A servo motor's stator core is a 78 mm stack of 156 sheets of one outline and thickness, which makes 1,872,000 a year. Round the shaft's axis it faces a ten-pole magnet rotor 101.6 mm across that puts about 0.95 T in the gap, and it sits in an aluminium housing with a 166 mm bore, heated for assembly, that must still grip at 90 °C against 57.3 N m; a 4 mm dowel stands 1.5 mm into that bore on the y axis. It carries twelve coils of 56 turns, 1.28 mm over the enamel, laid by a winding needle that needs a 3.2 mm lane, and an insulator on each tooth end with a 3 mm peg at radius 78 mm and a 2 mm peg at 55.5 mm; the field alternates at up to 250 Hz.

With 156 sheets in 78 mm, each is 0.5 mm thick, which limits the eddy currents at 250 Hz. I use electrical steel, stamped in a progressive die. Twelve half-sheared pegs, 3 mm across and 0.25 mm high, lock each sheet to the next, so that the core can leave the die as one stack. If every sheet had pegs, though, each core would lock to its neighbour in the die as well. The die therefore has punches that come in on every 156th sheet and pierce twelve 3 mm holes right through in place of the pegs. That sheet, `last_sheet` in the program, is otherwise like the other 155 and goes at the end where the pegs would stand out. Its holes take the pegs of the sheet before, which end 0.25 mm below its outer face, and it has none to enter the next core.

The bore is 103 mm, for 0.7 mm of air. Each tooth gathers the flux of about 20 mm of gap, so at 15 mm wide it runs near 1.3 T. The flux then splits both ways, and the yoke behind the slots needs half the width, 7.5 mm. The slot mouth is 4 mm, which lets the needle through.

The outside is 166.22 mm, a 0.22 mm shrink fit that keeps 0.09 mm at 90 °C. A notch 4.1 mm wide slides along the dowel and sets the stack's angle; behind that one slot it leaves 5.8 mm of yoke.

The part in build123d (millimetres):

```python
"""Stator lamination."""

from math import cos, radians, sin, sqrt
from build123d import *

STATOR_OD = 166
STATOR_ID = 103
STATOR_FIT = 0.22  # a shrink fit that loses 0.0019 a kelvin: 0.09 is left in a frame at 90 C, and none at 136 C
SHEET_T = 0.5
LOCK_D, LOCK_H = 3, 0.25  # half-sheared pegs that interlock the sheets
STATOR_LOCK_PCD = 158
STATOR_LOCK_TURN = 7
TEETH, TOOTH_W, SHOE_Y, YOKE_Y, SLOT_MOUTH, TIP_T, SLOT_R = 12, 15, 55, 73, 4, 2, 0.75
PEG_D = 3
PEG_Y = 78
SHOE_PEG_D = 2
SHOE_PEG_Y = 55.5
PIN_D = 4
PIN_IN = 1.5
NOTCH_FOR_PIN = (PIN_D + 0.1, 2 * PIN_IN + 0.2)
STANDING, HANGING = ((Align.CENTER, Align.CENTER, end) for end in (Align.MIN, Align.MAX))


def polar(radius, angle):
    return radius * cos(radians(angle)), radius * sin(radians(angle))


def spun(point, angle):
    """The point turned about the origin."""
    x, y = point[:2]
    return (x * cos(radians(angle)) - y * sin(radians(angle)), x * sin(radians(angle)) + y * cos(radians(angle)), *point[2:])


def ring_of(diameter, count, start=0):
    return [polar(diameter / 2, start + 360 * k / count) for k in range(count)]


HALF_SLOT = 180 / TEETH
STATOR_LOCKS = ring_of(STATOR_LOCK_PCD, TEETH, STATOR_LOCK_TURN)


def outline(corners, plane=Plane.XY):
    """A sketch of straight sides; a corner's third number rounds it."""
    with BuildSketch(plane) as sketch:
        Polygon(*[corner[:2] for corner in corners], align=None)
        for corner in corners:
            if len(corner) > 2:
                fillet(sketch.vertices().sort_by_distance(corner[:2])[0], corner[2])
    return sketch.sketch


PEGS = [(PEG_Y, PEG_D), (SHOE_PEG_Y, SHOE_PEG_D)]


def slot_side():
    """One side of the slot that lies on Y: the tooth's tip, the root of its shoe and the corner at the yoke."""
    tip = (-SLOT_MOUTH / 2, sqrt((STATOR_ID / 2 + TIP_T) ** 2 - (SLOT_MOUTH / 2) ** 2))
    return [tip, spun((TOOTH_W / 2, SHOE_Y), HALF_SLOT), spun((TOOTH_W / 2, YOKE_Y), HALF_SLOT)]


def slot_corners():
    side = [(-SLOT_MOUTH / 2, STATOR_ID / 2 - 2), *[(*corner, SLOT_R) for corner in slot_side()]]
    return [*side, (0, YOKE_Y / cos(radians(HALF_SLOT)), SLOT_R), *[(-x, *rest) for x, *rest in side[::-1]]]


with BuildPart() as blank:
    with BuildSketch():
        Circle((STATOR_OD + STATOR_FIT) / 2)
        Circle(STATOR_ID / 2, mode=Mode.SUBTRACT)
        with PolarLocations(0, TEETH):
            add(outline(slot_corners()), mode=Mode.SUBTRACT)
        for y, diameter in PEGS:
            with PolarLocations(y, TEETH, HALF_SLOT):
                Circle(diameter / 2, mode=Mode.SUBTRACT)
        with Locations((0, STATOR_OD / 2)):
            Rectangle(*NOTCH_FOR_PIN, mode=Mode.SUBTRACT)
    extrude(amount=SHEET_T)
# Interlocks: a peg above and a pit below
with BuildPart() as lamination:
    add(blank.part)
    with Locations(*STATOR_LOCKS):
        Cylinder(LOCK_D / 2, SHEET_T + LOCK_H, align=STANDING)
        Cylinder(LOCK_D / 2, LOCK_H, align=STANDING, mode=Mode.SUBTRACT)

# Every 156th sheet has holes instead, which part its core from the next one in the die
with BuildPart() as last_sheet:
    add(blank.part)
    with Locations(*STATOR_LOCKS):
        Cylinder(LOCK_D / 2, SHEET_T, align=STANDING, mode=Mode.SUBTRACT)

result = lamination.part
```
